An air cylinder's stroke is shortened by a sleeve on its rear rod, which runs up against the end cap. This pad softens that contact. Datum: the sleeve's front face; forward is positive.

- The sleeve is 21 mm in diameter. Its recess is 17 mm wide and 3.5 mm deep, with an 18.3 mm groove from -1.5 to -3.5 mm.
- The cap's flat nose, 12.6 mm inside and 19.6 mm outside, must be met at +6 mm.
- A 9.98 mm chromed rod passes through and must not be rubbed.
- Each blow brings 0.4 J, with 412 N of air force behind it.
- The pad turns with the sleeve and must stay on when the sleeve moves away.
- One per cylinder, 10,000 a year, pushed in by hand.

The pad must give under a blow and also hold itself in, and one TPU moulding does both. A 17.2 mm spigot presses lightly into the 17 mm recess. Its 18 mm barb starts 1.7 mm down, just behind the recess's 1.5 mm lip. The mould needs two slides to form the neck and free the barb.

The body is 20 mm wide and 6 mm thick, with 1° of draft and a 0.8 mm radius at the striking edge. An 11 mm bore leaves 0.5 mm round the rod.

The spigot is 3 mm long in a 3.5 mm recess, so the shoulder seats first. The nose strikes mostly inside that shoulder, so the pad first dishes and then finds support on the recess floor. How far it gives under 0.4 J, and how much this shifts the stop, must be tested.

The part in build123d (millimetres):

```python
"""Stop pad. Origin on the shoulder that bears on the sleeve; the striking face looks toward +Z."""

from math import radians, tan
from build123d import *

LEAD_IN = 0.3
RECESS_D = 17
PAD_D, PAD_L, PAD_R = 20, 6, 0.8
PAD_BORE, PAD_SPIGOT_L, PAD_PRESS = 11, 3, 0.2
PAD_BARB_D, PAD_BARB_AT = 18, 1.7  # snaps into the sleeve's groove
DRAFT = 1


def rims(part, *places):
    """The round edges about the axis at each (diameter, z)."""
    return [edge for edge in part.edges().filter_by(GeomType.CIRCLE) for d, z in places
            if abs(2 * edge.radius - d) < 1e-3 and (edge.arc_center - Vector(0, 0, z)).length < 1e-3]


def half_section(*points):
    """A closed outline of (radius, z), to be revolved."""
    with BuildSketch(Plane.XZ, mode=Mode.PRIVATE) as section:
        with BuildLine():
            Polyline(*points, close=True)
        make_face()
    return section.sketch


slope, spigot = tan(radians(DRAFT)), RECESS_D + PAD_PRESS
face_d = PAD_D - 2 * slope * PAD_L
with BuildPart() as pad:
    revolve(half_section((PAD_BORE / 2, PAD_L), (face_d / 2, PAD_L), (PAD_D / 2, 0), (spigot / 2, 0), (spigot / 2, -PAD_BARB_AT),
                         (PAD_BARB_D / 2, -PAD_BARB_AT), (PAD_BARB_D / 2, -PAD_BARB_AT - LEAD_IN), (RECESS_D / 2 - LEAD_IN, -PAD_SPIGOT_L),
                         (PAD_BORE / 2 + slope * (PAD_L + PAD_SPIGOT_L), -PAD_SPIGOT_L)), Axis.Z)
    fillet(rims(pad, (face_d, PAD_L)), PAD_R)

result = pad.part
```
